At the rear end of a wand's tube, something must guide the push rod and take the front end of the return spring. The tube is 17 mm outside and 14.6 mm inside, and its square rear end is the datum. The plated steel rod is 3 mm thick and slides 12 mm on the tube's axis. Behind the tube the spring surrounds the rod; it is 7.3 mm inside and 8.7 mm outside, and pushes forward with 7.4 to 9.8 N at all times. It passes through a 10.7 mm hole in a handle rib 15 mm behind the tube's end, and a second spring guide comes within 32 mm of that end. The spring must stay with the tube when the handle is opened. Parts are fitted by hand, 100,000 a year.

The spring always pushes this piece toward the tube, so it needs neither cement nor a snap. A plug 14.4 mm across and 6 mm long centres it in the bore, and a flange 16.4 mm across and 1.5 mm thick bears on the tube's end.

I choose moulded acetal because the rod slides in it dry. The mould parts on the flange: one half forms the spring's nose, the other the plug and the bore. The plug is a hollow ring with a wall of about 1.5 mm, so there is no thick lump to sink.

The nose tapers from 6.5 to 6 mm inside the 7.3 mm coils and ends 20 mm behind the tube. That carries the spring through the rib's hole and leaves 12 mm to the other guide. The rod's hole is 3.5 mm at the rear and opens slightly toward the tube, as draft.

The part in CadQuery (millimetres):

```python
"""Guide bush. Plugs the tube's rear end, guides the rod and seats the spring, which so stays on the wand when the handle is open."""

import cadquery as cq

TUBE_D = 17
TUBE_WALL = 1.2
ARBOR_D = 6.5
BUSH_T, BUSH_PLUG, BUSH_NOSE, GUIDE_D = 1.5, 6, 20, 3.5


def turned(*corners):
    """A round body from the corners of its section: (r, z), or (r, z, radius)."""
    points = [c[:2] for c in corners]
    section = cq.Sketch().polygon(points + points[:1])
    for r, z, radius in (c for c in corners if len(c) == 3):
        section = section.reset().vertices(cq.selectors.NearestToPointSelector((r, z, 0))).fillet(radius)
    return cq.Workplane("XZ").placeSketch(section.reset()).revolve(360, (0, 0, 0), (0, 1, 0))


flange, plug, arbor, bore = TUBE_D / 2 - 0.3, TUBE_D / 2 - TUBE_WALL - 0.1, ARBOR_D / 2, GUIDE_D / 2

result = turned((bore, -BUSH_NOSE), (arbor - 0.25, -BUSH_NOSE, 0.5), (arbor, -BUSH_T), (flange, -BUSH_T), (flange, 0), (plug, 0),
              (plug - 0.1, BUSH_PLUG, 0.5), (plug - BUSH_T, BUSH_PLUG), (plug - BUSH_T - 0.1, 0, 0.5), (bore + 1, 0), (bore + 0.2, -BUSH_T))
```
